This piece forms the end of a rail under an outdoor generator weighing 38.2 kN, and must let the rail ride over kerbs and rough ground when the set is dragged by a 55 mm hole in the rail's web. Measured from the end of the rail's runner and from the ground, it continues that runner, which is 65 mm wide and 6 mm thick, and ends against an upright plate 135 mm along that stands from 275 to 400 mm high; the 5 mm web, flush with its inner side, is cut to follow it up to 275 mm, and nothing may reach further than 175 mm along. If the set is put down on one end, two such pieces share its weight, 19.1 kN each, and 800 are needed a year.

A square rail end would dig in when dragged, so the sole runs flat for 80 mm and then climbs at 45° to a height of 95 mm. From there the strap stands upright to 330 mm and turns back 40 mm to meet the end plate, which leaves no free end to catch.

It is one strip of S235, laser-cut and folded three times. Separate plates would put welds at the very corners that strike the ground. The strip is 6 mm thick and 65 mm wide, as the runner is, so the two butt together with a level underside. The inside bend radius is 12 mm, twice the thickness, which this steel takes without cracking. The web's edge stands on the inside of the strap and carries the landing load up into the rail. The strap is painted after welding.

The part in OpenSCAD (millimetres):

```openscad
// Nose strap.

$fn = 96;

HALF_W = 720;
HALF_L = 1885;
WEB_X = 655;
RUNNER_T = 6;
RAIL_W = HALF_W - WEB_X;
NOSE = 40;
NOSE_RISE = 95;
NOSE_TOP = 330;
NOSE_R = 12;
RUNNER_END = 1750;

tip = HALF_L + NOSE - RUNNER_END;

// Points of an arc about c, from angle a to angle b.
function arc(c, r, a, b) =
    let (n = ceil(abs(b - a) * $fn / 360))
    [for (i = [0:n]) let (w = a + (b - a) * i / n) c + r * [cos(w), sin(w)]];

// Cross-section of the folded sheet in (y, z): each bend has the inner radius r.
module section(t, r) {
    outer = r + t;
    setback = outer * tan(45 / 2);  // from the corner of a 45 degree bend to its arc

    // centre, start angle and end angle of each bend
    bends = [
        [[tip - NOSE_RISE - setback, outer], -90, -45],
        [[tip - outer, NOSE_RISE + setback], -45, 0],
        [[tip - outer, NOSE_TOP - outer], 0, 90]
    ];

    polygon([
        [0, 0],
        for (b = bends) each arc(b[0], outer, b[1], b[2]),
        [tip - NOSE, NOSE_TOP],
        [tip - NOSE, NOSE_TOP - t],
        for (i = [len(bends) - 1:-1:0])
            each arc(bends[i][0], r, bends[i][2], bends[i][1]),
        [0, t]
    ]);
}

rotate([90, 0, 90])
    linear_extrude(height = RAIL_W, center = true)
        section(RUNNER_T, NOSE_R);
```
